Your part carries the outer magnet of a magnetic coupling and is driven by the motor, inside the dry tail of an underwater vehicle.

The ring magnet is 33 mm outside, 26.4 inside and 25 long, magnetised radially with 8 poles, and is glued in. Take its aft end as x = 0, forward positive. A fixed barrier stands inside it, 25 mm across up to x = 31, then smaller, ending at x = 38. The motor's 5 mm shaft begins at x = 40, with a flat 2 mm from its axis along the first 10 mm. The motor's mount is at x = 52. Around it all the room is 49 mm across.

Peak torque is 0.45 N m from the motor, and 0.9 N m if the magnets slip. Speed is up to 2,000 rpm. The air is dry but may be salty when the hull is opened. Yearly need: 50.

The magnet's poles need iron behind them to close the flux, so the cup itself is steel. Free-cutting 11SMnPb30 turns cleanly, and nickel plating protects it from salty air.

One turned piece does it all. The magnet's seat is 33.1 mm across and 25 deep, which leaves 0.05 mm of glue all round. A small step at its end sets the magnet's place along the axis. The wall behind the magnet is 1.65 mm, for an outside of 36.4 mm, well inside the room.

The cup runs on past the barrier to a floor at x = 39.5, 1.5 mm clear of the barrier's end. A 3 mm web joins it to a 14 mm hub, bored 5 mm, which ends at x = 49, 3 mm short of the mount. That gives 9 mm on the motor's shaft. An M3 set screw at x = 45.7 bears on the flat, so slipping torque cannot simply turn the hub round the shaft.

CAD program (CadQuery, mm):

```python
"""Dry rotor."""

import cadquery as cq

MAGNET_L = 25
GLUE = 0.05
DRY_MAGNET, DRY_R, DRY_FLOOR, DRY_WEB, DRY_HUB, DRY_L = (13.2, 16.5), 18.2, 39.5, 3, 7, 49
SET_SCREW_AT = DRY_L - 3.3
MOTOR_SHAFT = (2.5, 16)
DRY_OUTSIDE = [
    (0, DRY_R - 0.4),
    (0.4, DRY_R),
    (DRY_FLOOR + DRY_WEB - 1, DRY_R),
    (DRY_FLOOR + DRY_WEB, DRY_R - 1),
    (DRY_FLOOR + DRY_WEB, DRY_HUB),
    (DRY_L - 0.4, DRY_HUB),
    (DRY_L, DRY_HUB - 0.4),
]
DRY_INSIDE = [
    (0, DRY_MAGNET[1] + GLUE + 0.4),
    (0.4, DRY_MAGNET[1] + GLUE),
    (MAGNET_L, DRY_MAGNET[1] + GLUE),
    (MAGNET_L, DRY_MAGNET[1] - 0.5),
    (DRY_FLOOR, DRY_MAGNET[1] - 0.5),
    (DRY_FLOOR, MOTOR_SHAFT[0]),
    (DRY_L, MOTOR_SHAFT[0]),
]

rotor = (
    cq.Workplane("XY")
    .polyline(DRY_OUTSIDE + DRY_INSIDE[::-1])
    .close()
    .revolve(360, (0, 0, 0), (1, 0, 0))
)
set_screw = cq.Workplane("XY", origin=(SET_SCREW_AT, 0, 0)).circle(1.5).extrude(DRY_HUB + 1)

result = rotor.cut(set_screw)
```
